This is the spring under the heel of a prosthetic foot. It softens heel strike, and is held at its front end only.

All positions are from the point where the leg's axis meets the foot's upper spring, x forward, z up. The block above is aluminium, as are its sleeves, and has a level seat at z = -26.2, from x = 48.5 back to x = 20, where it starts to curve up at 58 mm radius. Two sleeves, 8 mm across, stand 2 mm down from the seat at x = 39, y = ±7.5, with screws through them. A metal plate will clamp your part from below.

A rubber pad (polyurethane, 95 Shore A, 19 mm wide and 11 mm thick) hangs over the spring from x = -14 to -28, its sole at about z = -28.5; leave it about 1 mm free at its front. The heel's lowest point is at x = -42, z = -38.4. The shell allows 46 mm of width and 60 mm behind the axis.

Heel load is 1,530 N for two million steps and 3,760 N once, with at least 8 mm of give at 1,530 N. It gets wet. Quantity: 1,000 a year.

Eight millimetres of give from so short a spring means high stress at every step, so I use carbon/epoxy prepreg, laid up by hand and cured in matched dies, taken at 1,400 MPa and 100 GPa. Wet carbon would corrode the aluminium it touches, so a glass scrim covers both faces, and the trimmed edges and the holes are sealed with epoxy.

It is 41 mm wide and 3.4 mm thick at the root. Bent from x = 20 without help, that root would see 1,530 × 62/79 = 1,200 MPa. The pad is therefore part of the sum: from its middle to the heel contact is 21 mm, on 2.9 mm of thickness, which gives 1,530 × 21/57 = 560 MPa there. The root sees more, as the pad yields. Held stiffly at x = 20 and without the pad, the tapered spring would give about 10.3 mm at the heel contact, and each 100 N from the pad takes 0.32 mm off that. So with 8 mm of give the pad takes about 700 N, and the root sees (1,530 × 62 - 700 × 41)/79 = 840 MPa. That is 60% of the strength, close to what such a laminate bears for two million steps, so both the life and the give need a test.

The 3,760 N case is much tighter, and needs a test. It puts 3,760 × 21/57 = 1,385 MPa on the spring at the pad, and the root stays under 1,400 MPa only if the pad takes (3,760 × 62 - 1,400 × 79)/41 = 3,000 N.

The front is flat for the clamp. Behind it the spring curves down, clears the pad by about 1.2 mm, and turns up at the tip, where it is 2.2 mm thick. The rear end is round and reaches x = -51.6. Two 8.3 mm holes fit over the sleeves, which keep the spring in line.

The part in CadQuery (millimetres):

```python
"""Heel spring."""

from math import asin, cos, degrees, radians, sin
import cadquery as cq

WIDTH = 41  # at the root, the same as the block above
HALF = WIDTH / 2
FAR = 200  # reach of a cut through everything
HEEL_Z, HEEL_T = -26.2, 3.4
HEEL_FRONT, HEEL_FLAT, HEEL_CORNER_R = 50, 19, 1.5
HEEL_TOP = (HEEL_FRONT - HEEL_FLAT, (175, 18.4), (19, -36), 12)
HEEL_UNDER = (HEEL_FRONT - HEEL_FLAT, (193, 16.4), (22.5, -34), 12)  # tapers to 2.2 at the tip
HEEL_TIP, HEEL_TIP_R, HEEL_FLANK_R = -51.6, 19.5, 34
HEEL_SCREW_X = 39
HEEL_SCREW_Y = 7.5
SLEEVE_HOLE_D = 8.3
HEEL_HOLES = [(HEEL_SCREW_X, y) for y in (-HEEL_SCREW_Y, HEEL_SCREW_Y)]


def trace(start, heading, *runs):
    """A smooth chain of straights and arcs: its ends, with each run's midpoint (None if straight) between."""

    def step(length, angle):
        x, y = points[-1]
        return x + length * cos(radians(angle)), y + length * sin(radians(angle))

    points = [start]
    for run in runs:
        if isinstance(run, tuple):
            radius, turn = run
            size = radians(abs(turn))
            middle = step(2 * radius * sin(size / 4), heading + turn / 4)
            end = step(2 * radius * sin(size / 2), heading + turn / 2)
            heading += turn
        else:
            middle, end = None, step(run, heading)
        points += [middle, end]
    return points


def draw(sketch, chain):
    """Carry the sketch on along a chain."""
    for middle, end in zip(chain[1::2], chain[2::2]):
        sketch = sketch.threePointArc(middle, end) if middle else sketch.lineTo(*end)
    return sketch


def between(plane, first, second):
    """The closed outline between two chains that run the same way."""
    sketch = draw(cq.Workplane(plane).moveTo(*first[0]), first)
    if abs(first[-1][0] - second[-1][0]) + abs(first[-1][1] - second[-1][1]) > 1e-6:
        sketch = sketch.lineTo(*second[-1])
    return draw(sketch, second[::-1]).close()


def symmetric(side):
    """The plan whose left edge is this chain."""
    return between("XY", side, [p and (p[0], -p[1]) for p in side])


def egg(tip, tip_r, flank_r, front):
    """Left edge of a rear end: a round tip, a flank, and the straight side up to front."""
    turn = asin((flank_r - HALF) / (flank_r - tip_r))
    side_from = tip + tip_r + (flank_r - tip_r) * cos(turn)
    return trace((tip, 0), 90, (tip_r, -degrees(turn)), (flank_r, degrees(turn) - 90), front - side_from)


def heel_faces():
    return trace((HEEL_FRONT, HEEL_Z), 180, *HEEL_TOP), trace((HEEL_FRONT, HEEL_Z - HEEL_T), 180, *HEEL_UNDER)


def heel_plan():
    return (
        symmetric(egg(HEEL_TIP, HEEL_TIP_R, HEEL_FLANK_R, HEEL_FRONT))
        .extrude(FAR, both=True)
        .edges("|Z")
        .edges(">X")
        .fillet(HEEL_CORNER_R)
    )


def make_heel_spring():
    holes = cq.Workplane("XY").pushPoints(HEEL_HOLES).circle(SLEEVE_HOLE_D / 2).extrude(FAR, both=True)
    return between("XZ", *heel_faces()).extrude(FAR, both=True).intersect(heel_plan()).cut(holes)


result = make_heel_spring()
```
